The cap on the front of a pump's gas valve takes in the supply and shares it out. Origin on the valve's axis at the body's front face; x along the valve, y up, z to the front.

- Supply pipe: 1/2 NPT female, facing front at (0, -45.5).
- The body takes gas at (±26, ±5), 8 mm holes, and at (0, -19), 5 mm.
- Four M10 x 100 screws at (±13, 34) and (±27, -22.5), with washers 25 x 2, clamp the whole valve stack with 17 N·m each. They must keep 16 mm in their threads, which leaves 21.4 mm above the body's face for joint, cap and washer.
- An M8 screw at (0, -71).
- The joint holds a 1 mm rubber gasket that must close to 0.8 mm, no less.
- 8.6 bar, outdoors.
- 2,000 a year.

One hollow part can feed all five holes, so no outside pipes are needed. A380 die casting gives that hollow directly, since it opens straight onto the joint face. Milling and tapping follow.

At the M10 screws the cap is 16 mm thick. With the 0.8 mm joint and the washer that makes 18.8 mm, so 18.6 mm of each screw stays in its thread. The gas room below is 12.5 mm deep under a 3.5 mm roof. Round the pipe port the cap rises to 23.5 mm, and a boss carries the 1/2 NPT thread down into the gas room. The boss ends 16 mm below the port's mouth and the countersink takes 2 mm of that, so 14 mm of thread is left, where a pipe screwed up tight takes 13.6 mm. A boss 3 mm shorter would leave only 11 mm. Between the boss and the valve body there are 8.3 mm, of which the gasket on the body's face takes 1 mm, so 7.3 mm stays open for the gas.

The M10 screws would crush the gasket if only rubber lay under them. Round each one I leave a land, 15 mm across and standing 0.8 mm proud of the joint face. It bears on the valve body, sets the squeeze and carries the clamping force as metal on metal. The upper two screws run through bosses inside the gas room.

The M8 screw needs metal under it too, since on rubber alone it could squeeze the gasket there to less than 0.8 mm. A round land like the others would reach the edge of the gas room and leave no rubber to seal it. So only the end of the cap's tail, from y = -70 outward, stands 0.8 mm proud. That takes in the screw's centre and keeps 3 mm of rubber between the screw's hole and the gas room. The gasket must stop just short of this land, so I ask its designer to end it at y = -69.5.

The model, in CadQuery:

```python
"""Inlet cap. Here z = 0 is its gasket face, 0.8 mm in front of the valve body's face."""

import cadquery as cq
from math import acos, atan2, cos, hypot, radians, sin, tan

DRAFT = 1.5
DIE_STOCK = 0.5
SLOPE = tan(radians(DRAFT))
NPT_1_2 = 21  # ASME B1.20.1 pipe thread: major diameter within the hand-tight length
NPT_MOUTH = 21.3  # and at the port's mouth
NPT_L, NPT_TAPER = 13.6, 16  # effective length, and 1:16 on the diameter
PITCH = 25.4 / 14
TAP_DRILL = 18.7
TAP_DEPTH = NPT_L + 2.5 * PITCH
CLEAR = {8: 9, 10: 11}
GASKET_GAP = 0.8
LIMITER_D = 15  # metal round the valve screws sets that squeeze and takes their 17 Nm


def pair(x, y):
    return [(x, y), (-x, y)]


UPPER = (13, 34)
LOWER = (27, -22.5)
INLET_Y = -45.5
TAIL_Y = -71
TAIL_LAND_Y = -70  # from here outward the tail bears on the valve body; the gasket stops short of it
VALVE_SCREWS = pair(*UPPER) + pair(*LOWER)
CROWN = [(*LOWER, 12.5), (44, -9, -8), (16, 16, 20), (*UPPER, 22)]
CAP_EDGE = [(0, TAIL_Y, 10), (7, -52, 14), (29, -53, -6), (22, -40, 8), *CROWN]
CAP_L = 16
INLET_L = 23.5


def belt(plane, circles):
    """The outline that runs anticlockwise round circles (x, y, r), hollow where r is negative."""
    circles = [*circles, *[(-x, y, r) for x, y, r in reversed(circles) if x]]
    spans = []
    for (ax, ay, ra), (bx, by, rb) in zip(circles, circles[1:] + circles[:1]):
        dx, dy = bx - ax, by - ay
        angle = atan2(dy, dx) - acos((ra - rb) / hypot(dx, dy))
        nx, ny = cos(angle), sin(angle)
        spans.append(((ax + nx * ra, ay + ny * ra), (bx + nx * rb, by + ny * rb)))
    sketch = cq.Workplane(plane).moveTo(*spans[0][0])
    for (_, end), (onward, _) in zip(spans, spans[1:] + spans[:1]):
        sketch = sketch.lineTo(*end).tangentArcPoint(onward, relative=False)
    return sketch.close()


def place(plane, points, solid):
    """Copies of a solid at points of a plane."""
    return cq.Workplane(plane).pushPoints(points).eachpoint(lambda loc: solid.moved(loc), True)


def bore(plane, points, mouth, end, depth):
    """Conical cutters that go down from a plane, from one diameter to another."""
    cone = cq.Solid.makeCone(mouth / 2, end / 2, depth, cq.Vector(0, 0, 0), cq.Vector(0, 0, -1))
    return place(plane, points, cone)


def core(plane, points, d, depth):
    """Cast holes that narrow from their mouths."""
    return bore(plane, points, d, d - 2 * depth * SLOPE, depth)


def countersink(plane, d, width=1):
    """Bevels the mouth of a bore."""
    return bore(plane, [(0, 0)], d + 2 * width, d - 2, width + 1)


def pipe_thread(plane, depth):
    return bore(plane, [(0, 0)], NPT_MOUTH, NPT_MOUTH - depth / NPT_TAPER, depth)


def above(z):
    return cq.Plane((0, 0, z), (1, 0, 0), (0, 0, 1))


def below(z):
    return cq.Plane((0, 0, z), (-1, 0, 0), (0, 0, -1))


INLET = cq.Plane((0, INLET_Y, INLET_L), (1, 0, 0), (0, 0, 1))
CAP_HOLLOW = [(6, -59.5, 4), (0.5, INLET_Y, 16.5), (*LOWER, -11.5), (27.5, -6.5, 4), (*UPPER, 17)]


def inlet_cap_casting():
    step = [(0, INLET_Y + 8, -15), (*LOWER, 14), (60, LOWER[1], 14), (60, 60, 5)]
    cap = cq.Workplane(above(INLET_L)).circle(120).extrude(-INLET_L - 5)
    cap = cap.cut(belt(below(INLET_L), step).extrude(INLET_L - CAP_L, taper=3))
    # The mouth of the step, without the rim of the disc
    cap = cap.faces(">Z").edges().filter(lambda e: e.Length() < 200).fillet(2.5)
    cap = cap.edges().filter(lambda e: abs(e.Center().z - CAP_L) < 0.01).fillet(1)
    cap = cap.intersect(belt(above(-DIE_STOCK), CAP_EDGE).extrude(INLET_L + 5, taper=DRAFT))
    # The upper rim of the outer wall
    cap = (
        cap.faces()
        .filter(lambda f: f.BoundingBox().zmin < 0)
        .edges()
        .filter(lambda e: e.Center().z > CAP_L - 1)
        .fillet(2)
    )
    # Gas room, bosses, lands that bear on the valve body, and core-outs
    boss = cq.Solid.makeCone(11, 11.7, CAP_L - 2)
    land = cq.Solid.makeCylinder(LIMITER_D / 2 + DIE_STOCK, GASKET_GAP)
    # The land at the end of the tail, just inside the cap's edge
    start = TAIL_LAND_Y + DIE_STOCK
    tail = cq.Workplane(below(-DIE_STOCK)).moveTo(-10, start).threePointArc((0, TAIL_Y - 9.5), (10, start))
    tail = tail.close().extrude(GASKET_GAP)
    return (
        cap.cut(belt(above(-DIE_STOCK), CAP_HOLLOW).extrude(CAP_L - 3.5 + DIE_STOCK, taper=3))
        .union(place(above(-DIE_STOCK), pair(*UPPER), boss))
        .union(place(below(-DIE_STOCK), VALVE_SCREWS, land))
        .union(tail)
        .cut(belt(above(CAP_L - 4), [(6, -59.5, 3), (0, INLET_Y, 15.8)]).extrude(6.5, taper=3))
        .union(cq.Workplane(below(CAP_L + 3)).center(0, INLET_Y).circle(13.3).extrude(11.5, taper=3))
        .cut(core(below(-DIE_STOCK), pair(23, -42.5), 5, INLET_L - 4))
        .cut(core(below(-DIE_STOCK), pair(25.5, -35), 4, CAP_L - 3))
        .cut(core(above(CAP_L), VALVE_SCREWS, CLEAR[10] + 0.5, CAP_L + DIE_STOCK + GASKET_GAP))
        .cut(core(above(INLET_L), [(0, TAIL_Y)], CLEAR[8] + 1, INLET_L + DIE_STOCK + GASKET_GAP))
        .cut(core(above(INLET_L), [(0, INLET_Y)], TAP_DRILL - 0.5, INLET_L))
    )


# Machining: the lands, then the gasket face round them, then the port
result = (
    inlet_cap_casting()
    .cut(cq.Workplane(above(-GASKET_GAP)).rect(200, 200).extrude(-5))
    .cut(
        cq.Workplane("XY")
        .pushPoints([(0, TAIL_LAND_Y + 100)])
        .rect(200, 200)
        .pushPoints(VALVE_SCREWS)
        .circle(LIMITER_D / 2)
        .extrude(-1)
    )
    .cut(pipe_thread(INLET, TAP_DEPTH))  # 1/2 NPT
    .cut(countersink(INLET, NPT_1_2, 2))
)
```
